A steel T-piece is bolted up into the softwood ankle of an artificial leg. This insert lies between steel and softwood. Datum: ankle axis, x back, z up, mm.
- T-piece: head 20 long (x) by 33 wide, flat top at z 14; 10 mm stem upward.
- A 25 mm washer presses down at z 47, with 5.8 kN from disc springs squeezed by 0.8 mm.
- The step adds 2,200 N upward on the seat. Toe-off instead pulls the T-piece down with 1.65 kN and pushes it forward with 1.35 kN.
- The joint must not loosen as wood settles and dries.
- Room: x −26 to 20, 52 wide. The ankle's outside is round in front.
- The ankle's front underside rises 24° forward from z 0.75; nothing may stand below it.
- The foot's two steel ears stand beside the head, 17 to 24 from the middle. They are 20 long (x), rounded to a radius of 10 above the axis, and swing 30° about it; the insert must clear them.
- 120 a year.

The washer presses with 5.8 kN on about 400 mm², or 14 MPa. Maple bears only about 10 MPa across the grain, but several times that along it. So the core is routed from maple standing on its end grain, which also hardly shrinks in the direction of the clamp. Over the 33 mm from seat to washer that is less than 0.1 mm; the springs follow it, and the little that the wood beds in, and lose about an eighth of their force for each 0.1 mm.

It is 36 by 40 mm and reaches from z 4.5 to 47. The front corners are rounded 14 mm, which leaves softwood round them where the ankle is round. The front underside is cut to the 24° slope.

A channel 20.2 mm wide takes the T-piece's head up to its seat at z 14. It is open at both ends, where the foot's ears swing; as the core starts at z 4.5, they clear it by 1 mm. The cheeks keep the head from twisting. If the clamp slips, the front cheek takes the forward push on 33 by 8.7 mm, with 4.7 MPa. The stem's hole has 0.1 mm of room all round.

The part in CadQuery (millimetres):

```python
"""Ankle core. Its grain runs up the leg, so the T-piece's seat and washer lie on end grain, which hardly beds in or shrinks; its cheeks keep the head from turning."""

import math
import cadquery as cq

SHIN_LENGTH = 415
SHIN_LEAN = 30
GLUE = 0.1  # glue line and slip fit in wood
NUT_FLOOR = -368
HEEL_SLOPE = 25
BLOCK_SLOPE = 54
ANKLE_GAP = 1.5
BARREL_R = 10
T_SEAT = 14
T_STEM_D = 10
CORE_FRONT, CORE_BACK, CORE_WIDTH, CORE_FRONT_R, CORE_BACK_R, CORE_FOOT = -21, 15, 40, 14, 6.2, 4.5
CORE_TOP = SHIN_LENGTH + NUT_FLOOR


def below_block():
    """All that lies below two slopes that meet at the ankle axis."""
    front, back, lift = BLOCK_SLOPE - SHIN_LEAN, HEEL_SLOPE - SHIN_LEAN, ANKLE_GAP / 2
    ends = [(-100, lift + 100 * math.tan(math.radians(front))), (0, lift), (100, lift - 100 * math.tan(math.radians(back)))]
    return (
        cq.Workplane("XZ")
        .polyline([*ends, (100, -100), (-100, -100)])
        .close()
        .extrude(CORE_WIDTH, both=True)
    )


core = (
    cq.Workplane("XY", origin=((CORE_FRONT + CORE_BACK) / 2, 0, CORE_FOOT))
    .rect(CORE_BACK - CORE_FRONT, CORE_WIDTH)
    .extrude(CORE_TOP - CORE_FOOT)
    .edges("|Z and <X")
    .fillet(CORE_FRONT_R)
    .edges("|Z and >X")
    .fillet(CORE_BACK_R)
)
seat = cq.Workplane("XY").box(2 * (BARREL_R + GLUE), 2 * CORE_WIDTH, T_SEAT, centered=(True, True, False))

result = (
    core.cut(below_block())
    .cut(seat)
    .faces(">Z")
    .workplane(origin=(0, 0, 0))
    .hole(T_STEM_D + 2 * GLUE)
)
```
